- Pivot for the two side doors and the front panel of a compressor cabinet, six in each machine, 2,400 a year.
- Fixed side: a steel lug 5 mm thick with an M8 thread, and an M8 washer, 1.6 mm thick, on the face away from the door.
- Moving side: a nylon bush, 6.1 mm bore and 13 mm long, which starts 0 to 2 mm beyond the lug.
- The doors' lugs stand above and below the door, so the pivot must go in after the door is in place, and come out again with a spanner.
- Load: a door of an estimated 13 kg, its centre 497 mm from the hinge line, on bushes 880 mm apart. That gives 72 N sideways. The weight itself rests on the lower bush's flange.
- Motion: up to 95°, by hand, in dusty rooms.

A door held between two lugs cannot be dropped onto fixed pins, so this pivot is a screw. It is turned from 14 mm hexagon bar of free-cutting steel, whose flats become the 5 mm high head without milling, and is zinc plated.

- **Thread:** M8, ending in a 45° lead-in. The 1.5 mm relief under the head lies inside the washer, so it takes no thread from the thin lug. About 4 mm of full thread engages, with thread lock against the door's movement.
- **Pin:** 6 mm in diameter, which leaves 0.1 mm of play in the bush. It stands 14.4 mm out of the lug. With a 2 mm gap it still fills 12.4 mm of the bush. A 0.8 mm chamfer helps it in.

Taken at mid-bush, with the larger gap, the side load acts 2 + 6.5 = 8.5 mm from the lug. Bending is 72 × 8.5 = 612 N·mm, and over π × 6³ / 32 = 21.2 mm³ that makes 29 MPa.

The model, in CadQuery:

```python
"""Hinge pin. It is screwed into its lug with thread lock."""

import math

import cadquery as cq

M8 = (8, 1.25)
BAR_T = 5
PIN_D, PIN_L, PIN_TIP, PIN_RELIEF, PIN_FLATS, PIN_HEAD, PIN_WASHER_T = 6, 21, 0.8, (6.2, 1.5), 14, 5, 1.6

shoulder = -BAR_T - PIN_WASHER_T
lead_in = (M8[0] - PIN_D) / 2

shank = (
    cq.Workplane("XZ")
    .moveTo(0, -PIN_L)
    .lineTo(PIN_D / 2 - PIN_TIP, -PIN_L)
    .lineTo(PIN_D / 2, -PIN_L + PIN_TIP)
    .lineTo(PIN_D / 2, shoulder)
    .lineTo(M8[0] / 2, shoulder + lead_in)  # the thread's lead-in
    .lineTo(M8[0] / 2, -PIN_RELIEF[1])
    .lineTo(PIN_RELIEF[0] / 2, -PIN_RELIEF[1])
    .lineTo(PIN_RELIEF[0] / 2, 0)
    .lineTo(0, 0)
    .close()
    .revolve(360, (0, 0, 0), (0, 1, 0))
)
head = cq.Workplane("XY").polygon(6, PIN_FLATS / math.cos(math.pi / 6)).extrude(PIN_HEAD)

result = shank.union(head)
```
